Round a pair of heated blocks, this part catches spilt sample and gives the heated lid a place to land. Origin: middle of the blocks, on top of the metal plate that carries the part; mm.

- Blocks: together 34 x 70, top at 13, up to 100 C. A 105 C plate hangs above.
- A rubber seal round them, 38.8 x 74.8, from 3.5 to 9 high, needs 0.2 of squeeze on its outside.
- M4 screws come up through the plate at (±27, ±71).
- Foam on the plate, 4 thick, is pressed to 2.5 along the part's outer edge.
- The deck round it is at 13, with an opening of 77.2 x 165.2.
- The lid's soft foot, 66 x 103, lands at 11.5.
- A tube tray is located by four slots, 10.5 x 4.5, at (±19, ±42).
- Worst spill: 32 tubes of 80 microlitres.
- Ethanol wipes. 7,500 a year.

Beside a 100 C block and under a 105 C plate, PC-ABS would be near its softening point. PPS with 40% glass stays stiff there and resists ethanol. It is injection moulded, 76 x 164 mm.

The floor lies 11.5 mm above the plate, where the lid lands. Its outer edge rises 2 mm and a kerb of 0.8 runs round the blocks. Up to the kerb it holds about 7,480 mm² x 0.8 = 6 ml. The worst spill is 2.6 ml.

Below the floor, an outer wall reaches down to press the foam to 2.5 mm. An inner collar grips the rubber seal from the side; its mouth is chamfered so that the seal slides in.

Four bosses stand on the plate with M4 nuts moulded into their feet. The screws come from below and no hole pierces the floor. Four low pips, 1.5 mm high, locate the tray.

The part in build123d (millimetres):

```python
"""Drip pan. Catches spills; its edge presses the deck gasket and its collar the block's. z = 0 is its floor."""

from math import radians, tan
from build123d import *

PLATE_T = 3.04
SINK_Z = 189
PLATE_Z = SINK_Z + PLATE_T
PITCH = 9
BLOCK_SLOT = 2
BLOCK = (2 * PITCH - BLOCK_SLOT, 8 * PITCH - BLOCK_SLOT, 12)
BOTH_BLOCKS = (BLOCK[0] + 2 * PITCH, BLOCK[1])
PAN, PAN_Z, PAN_T, KERB = (76, 164), 203.5, 2.5, 0.8
GASKET_RIM = 2.4
GASKET_GRIP = 0.2
SEAL_Z = PLATE_Z + 2.5
PAN_FOOT, COLLAR, INSERT = PLATE_Z - PAN_Z, -7, (4, 5, 8)  # moulded-in nuts: thread, outside, length
PAN_SCREWS = [(x, y) for x in (-27, 27) for y in (-71, 71)]
CUT = Mode.SUBTRACT


def slope(degrees):
    return tan(radians(degrees))


def outline(half, y0, y1, r0, r1, bow0=0, bow1=0, inset=0):
    """A round-cornered outline from y0 to y1, whose ends may bow outward."""
    half, y0, y1 = half - inset, y0 + inset, y1 - inset
    with BuildSketch() as shape:
        with BuildLine():
            for y, bow in ((y0, bow0), (y1, -bow1)):
                ThreePointArc((-half, y + bow), (0, y), (half, y + bow)) if bow else Line((-half, y), (half, y))
            for x in (-half, half):
                Line((x, y0 + bow0), (x, y1 - bow1))
        make_face()
        fillet(shape.vertices().group_by(Axis.Y)[0], r0 - inset)
        fillet(shape.vertices().group_by(Axis.Y)[-1], r1 - inset)
    return shape.face()


def oblong(size, r, inset=0):
    return outline(size[0] / 2, -size[1] / 2, size[1] / 2, r, r, inset=inset)


def lofted(*levels):
    """A solid through (z, outline) levels, straight from one to the next."""
    return Solid.make_loft([face.outer_wire().moved(Pos(0, 0, z)) for z, face in levels], ruled=True)


def pegs(places, z0, z1, d, draft=0):
    """Bosses or holes of diameter d at z0, which widen by their draft toward z1."""
    h, way = abs(z1 - z0), (0, 0, z1 - z0)
    return [Solid.make_cone(d / 2, d / 2 + h * slope(draft), h, Plane((x, y, z0), z_dir=way)) if draft else Solid.make_cylinder(d / 2, h, Plane((x, y, z0), z_dir=way)) for x, y in places]


edge, seat = SEAL_Z - PAN_Z, GASKET_GRIP - GASKET_RIM
with BuildPart() as pan:
    add(lofted((edge, oblong(PAN, 4, 0.12)), (-PAN_T, oblong(PAN, 4)), (2, oblong(PAN, 4, 0.1))))
    add([lofted((0, oblong(PAN, 8, 4.5)), (2, oblong(PAN, 8, 2.5))), lofted((edge, oblong(PAN, 4, 1.7)), (-PAN_T, oblong(PAN, 4, 1.85)))], mode=CUT)
    add(lofted((COLLAR, oblong(BOTH_BLOCKS, 0.5, seat - 1.7)), (-PAN_T, oblong(BOTH_BLOCKS, 0.5, seat - 1.8))))
    add(lofted((0, oblong(BOTH_BLOCKS, 0.5, -2.4)), (KERB, oblong(BOTH_BLOCKS, 0.5, -1.6))))
    add(lofted(*[(z, oblong(BOTH_BLOCKS, 0.5, seat + inset)) for z, inset in ((COLLAR, -0.6), (COLLAR + 1, 0), (-PAN_T, 0.1))]), mode=CUT)
    add(lofted((-PAN_T, oblong(BOTH_BLOCKS, 0.2, -0.4)), (KERB, oblong(BOTH_BLOCKS, 0.2, -0.5))), mode=CUT)
    add(pegs(PAN_SCREWS, PAN_FOOT, -PAN_T, 9, 1))
    add(pegs(PAN_SCREWS, -PAN_T, PAN_FOOT, 3.4, 1) + pegs(PAN_SCREWS, PAN_FOOT, PAN_FOOT + INSERT[2], INSERT[1]), mode=CUT)
    with BuildSketch():
        with GridLocations(38, 84, 2, 2):
            SlotOverall(10, 4)  # pips that locate a tube tray
    extrude(amount=1.5, taper=10)

result = pan.part
```
